A forklift's touch screen stands on a thin plastic dashboard that cannot carry it. Design the support underneath, 100 a year. Take the top of the steel front beam as height 0 and its front edge as depth 0: the beam is 40 deep, and the dashboard skin's underside lies 55 above it. The screen's stand sits on the skin and is held by two M6 screws from above, 60 apart on a line turned 26° from the beam. They lie 65 and 91 behind the beam's front edge. Screen and stand weigh about 2.6 kg, and a driver may pull with 200 N at the screen's top edge, 268 above the beam.

The pull decides the section. At the foot it makes 200 N × 268 mm = 54 N m. A 6 mm sheet 110 mm wide has a section modulus of 660 mm³, so it works at 81 MPa, about a third of the yield of S235.

The piece is an angle: 55 mm up from the beam, then 80 mm back under the dashboard. One bend on the brake makes it, with a 7 mm inside radius. Its foot is welded on the beam 30 mm behind the front edge, and its upper face touches the skin's underside. The skin is clamped between stand and steel and carries no bending.

The stand's screws thread straight into the 6 mm sheet, one diameter deep, so the screen can be taken off from above. The two holes follow the stand's 26° turn; the bracket itself stays square to the beam, which keeps the weld straight.

CAD program (build123d, mm):

```python
"""Screen bracket."""

from functools import cache
from build123d import *

HANGING = (Align.CENTER, Align.CENTER, Align.MAX)


def side(x):
    """Where a plate drawn in (y, z) stands; its thickness runs to the right of x."""
    return Plane.YZ.offset(x).location


def spots(place, points, z=0):
    return [place * Pos(u, v, z) for u, v in points]


BULKHEAD_TOP = 1255
SHELF_T = 6
FRONT_Y = 770
SHELL_T = 3
DASH_Z = 1313
SCREEN_AT = (-313, 685)
SCREEN_TURN = 26
STAND_SCREWS = [(-30, 8), (30, 8)]
STAND = Pos(*SCREEN_AT, DASH_Z) * Rot(0, 0, SCREEN_TURN)


def outline(*corners):
    """A face through corners (u, v); a third number is a radius, or a chamfer if it is negative."""
    with BuildSketch() as sketch:
        Polygon(*(corner[:2] for corner in corners), align=None)
        for u, v, *size in corners:
            if size and size[0]:
                vertex = sketch.vertices().sort_by_distance((u, v, 0))[0]
                fillet(vertex, size[0]) if size[0] > 0 else chamfer(vertex, -size[0])
    return sketch.sketch


def inset(path, depth, closed=False):
    """The path that runs to the left of this one, with its bends concentric."""
    points, moved = [Vector(*corner[:2]) for corner in path], []
    for k, here in enumerate(points):
        before = (here - points[k - 1]).normalized() if k or closed else None
        after = (points[(k + 1) % len(points)] - here).normalized() if k + 1 < len(points) or closed else before
        before = after if before is None else before
        normal = Vector(-before.Y - after.Y, before.X + after.X) / (1 + before.dot(after))
        radius = [max(r - depth if before.cross(after).Z > 0 else r + depth, 0) for r in path[k][2:]]
        moved.append((here.X + normal.X * depth, here.Y + normal.Y * depth, *radius))
    return moved


def bent(path, thickness):
    """The section of a bent sheet whose metal lies to the left of the path."""
    return outline(*path, *reversed(inset(path, thickness)))


def pad(face, height, at=Location(), mode=Mode.ADD):
    extrude(at * face, height, dir=Plane(at).z_dir, mode=mode)


def holes(diameter, places, depth=None):
    """Through holes, or holes that go down from each place by depth."""
    with Locations(*places):
        Hole(diameter / 2) if depth is None else Cylinder(diameter / 2, depth, align=HANGING, mode=Mode.SUBTRACT)


def stand_screws():
    return [tuple((STAND * Pos(*point)).position)[:2] for point in STAND_SCREWS]


@cache
def make_screen_bracket():
    """Stands on the front beam, and carries the screen's stand through the dashboard.

    Drawn in its place on the truck: the beam's top is z = 1255 and its front edge y = 770; y runs forward, so depth behind the edge is 770 - y.
    """
    y, top = FRONT_Y - 30, DASH_Z - SHELL_T
    with BuildPart() as part:
        pad(bent([(y, BULKHEAD_TOP), (y, top, 2 * SHELF_T + 1), (SCREEN_AT[1] - 25, top)], SHELF_T), 110, side(SCREEN_AT[0] - 55))
        holes(6, spots(Location(), stand_screws(), top), SHELF_T)
    return part.part


result = make_screen_bracket()
```
